At the end of its outward stroke, an air cylinder's piston needs a soft stop.

- The stop sits in the end of an aluminium collar: a recess 19 mm across and 2 mm deep, with an undercut of 20 mm across and 1.2 mm wide at its floor.
- The piston's flat face must come to rest 1 mm before the collar's end.
- A rod of 11.96 mm runs through the middle and must not be touched.
- It stops a 1.4 kg mass from 500 mm/s, then holds 491 N.
- Air must get between stop and piston for the return stroke.
- Greased surroundings, -10 to 60 °C.
- It goes in by hand, without glue or screws.
- Yearly need: 5,000.

The stop must absorb at least 0.175 J and also bend enough to be pushed into an undercut, which suits a urethane elastomer. At 5,000 a year a small injection mould makes it complete, with its lip and grooves.

The ring is 3 mm thick: 2 mm in the recess and 1 mm proud. A lip 0.5 mm larger all round and 1.2 mm thick snaps into the undercut. The 13 mm hole clears the rod by about 0.5 mm all round.

Four radial grooves, 1.5 mm wide and 0.5 mm deep, let air under the piston when it rests on the ring. They leave about 133 mm² of contact, so 491 N presses with 3.7 MPa. Whether the ring takes repeated impacts without the metal faces meeting has to be tested.

The part in CadQuery (millimetres):

```python
"""Front bumper."""

import cadquery as cq

BUMPER_T = 3
BUMPER_LIP_T = 1.2
BUMPER_LIP = 0.5
FRONT_BUMPER_D = 19
FRONT_BUMPER_HOLE = 13
AIR_GROOVE_W, AIR_GROOVE_DEPTH = 1.5, 0.5  # let air between the bumper and a piston that rests on it

outer = FRONT_BUMPER_D
hole = FRONT_BUMPER_HOLE

ring = cq.Workplane("YZ").circle(outer / 2).circle(hole / 2).extrude(BUMPER_T)
lip = cq.Workplane("YZ").circle(outer / 2 + BUMPER_LIP).circle(hole / 2).extrude(BUMPER_LIP_T)
air_grooves = (
    cq.Workplane("YZ", origin=(BUMPER_T, 0, 0))
    .polarArray(outer / 2, 0, 360, 4)
    .rect(hole, AIR_GROOVE_W)
    .extrude(-AIR_GROOVE_DEPTH)
)

result = ring.union(lip).cut(air_grooves)
```
